In a flooded underwater thruster this part carries the stator and both shaft bushes, and joins them to a plastic nose cone. The datum is the shaft's axis at the cone's rim; ahead means into the cone. The stator, bore 10 mm and 22 mm long, lies from 9 to 31 mm behind the rim. Two flanged bushes of 5.5 mm outside diameter and 6 mm length seat at the rim and 32 mm behind it. The cone has a 34 mm bore and M3 screws 3.5 mm ahead of the rim, at 135 and 225 degrees. A magnet ring, 35 mm across, turns behind the stator's front end and comes within 9 mm of the rim. A 5 mm cable arrives at 105 degrees, 3.5 mm behind the rim, and its three cores must be spliced to the winding and potted. Torque is 0.45 N m, thrust 45 N. Make 600 a year.

Stator, bushes and cone must share one axis, so this is a turned part; aluminium also carries the winding's heat to the water. A tube of 9.94 mm takes the bonded stator, which stops against a 12 mm shoulder. The bond sees 90 N on 690 mm2, 0.13 MPa. The 5.5 mm bore leaves a 2.2 mm wall and holds a bush at each end, 26 mm apart between their middles.

Above the magnets the part widens to a 40 mm rim and a 33.9 mm spigot for the cone, with M3 threads through its 4.5 mm wall.

The splices need room that turning cannot give. A well 8 mm wide is milled right through, curving 120 degrees round the bearing tube, with an open channel at 105 degrees into which the cable is laid. Epoxy poured from the nose then buries the splices and runs down to the winding. A 4 mm hole lets water reach the front bush.

The part in CadQuery (millimetres):

```python
"""Stator base. z runs ahead along the shaft's axis; the cone's rim, from which the brief measures, is at z = 34."""

from math import cos, radians, sin, sqrt
import cadquery as cq

BREAK = 0.5  # lead-in chamfer
CONE_Z = 34
CONE_BORE = 34
CONE_SCREW_Z = 37.5
CONE_SCREWS = (135, 225)
BASE_D, BASE_Z = 40, 30.5
BASE_UNDER, BASE_TOP, BASE_WELL = (34, 27), 41, 25
ENTRY_ANGLE = 105
POT_R, POT_W, POT_SWEEP, POT_CORNER = 10.5, 8, 120, 2  # the potting well curves round the bearing tube
FLUSH_D, FLUSH_AT = 4, (9.5, 225)  # water reaches the upper bush, and drains from the cone
STATOR_BORE = 10
STATOR_Z = (3, 25)
TUBE_END = 2
BUSH_D = 5.5


def polar(radius, angle, centre=(0, 0)):
    return (centre[0] + radius * cos(radians(angle)), centre[1] + radius * sin(radians(angle)))


def radial(radius, z, angle):
    """A plane on a cylinder that looks outward."""
    return cq.Plane(origin=(*polar(radius, angle), z), xDir=(0, 0, 1), normal=(*polar(1, angle), 0))


BASE_TAIL = [(STATOR_BORE / 2 - 0.03 - BREAK, TUBE_END), (STATOR_BORE / 2 - 0.03, TUBE_END + BREAK), (STATOR_BORE / 2 - 0.03, STATOR_Z[1]), (6, STATOR_Z[1]), (6, BASE_UNDER[1]),
             (BASE_UNDER[0] / 2, BASE_UNDER[1]), (BASE_D / 2, BASE_Z), (BASE_D / 2, CONE_Z)]
BASE_NOSE = [(CONE_BORE / 2 - 0.05, CONE_Z), (CONE_BORE / 2 - 0.05, BASE_TOP - BREAK), (CONE_BORE / 2 - 0.05 - BREAK, BASE_TOP)]
BASE_INSIDE = [(BASE_WELL / 2, BASE_TOP), (BASE_WELL / 2, CONE_Z), (BUSH_D / 2, CONE_Z), (BUSH_D / 2, TUBE_END)]


def potting_well():
    """A curved window for the three splices, and the channel into which the cable is laid."""
    half = POT_W / 2
    inner, outer = POT_R - half, POT_R + half
    channel_end = POT_R + 2 * POT_W
    # x runs outward along the channel
    return (
        cq.Workplane("XY")
        .transformed(rotate=(0, 0, ENTRY_ANGLE))
        .moveTo(channel_end, -half)
        .lineTo(sqrt(outer**2 - half**2), -half)
        .threePointArc(polar(outer, -POT_SWEEP / 2), polar(outer, -POT_SWEEP))
        .threePointArc(polar(half, -POT_SWEEP - 90, polar(POT_R, -POT_SWEEP)), polar(inner, -POT_SWEEP))
        .threePointArc(polar(inner, -POT_SWEEP / 2), (inner, 0))
        .threePointArc(polar(half, 135, (POT_R, 0)), (POT_R, half))
        .lineTo(channel_end, half)
        .close()
        .extrude(BASE_TOP)
        .edges("|Z")
        .edges(cq.selectors.NearestToPointSelector((*polar(outer, ENTRY_ANGLE - 15), BASE_TOP / 2)))
        .fillet(POT_CORNER)
    )


base = (
    cq.Workplane("XZ")
    .polyline(BASE_TAIL + BASE_NOSE + BASE_INSIDE)
    .close()
    .revolve(360, (0, 0), (0, 1))
    .cut(potting_well())
    .cut(cq.Workplane("XY").moveTo(*polar(*FLUSH_AT)).circle(FLUSH_D / 2).extrude(BASE_TOP))
)
for angle in CONE_SCREWS:
    base = base.cut(cq.Workplane(radial(CONE_BORE / 2, CONE_SCREW_Z, angle)).circle(3 / 2).extrude(-6))  # M3

result = base
```
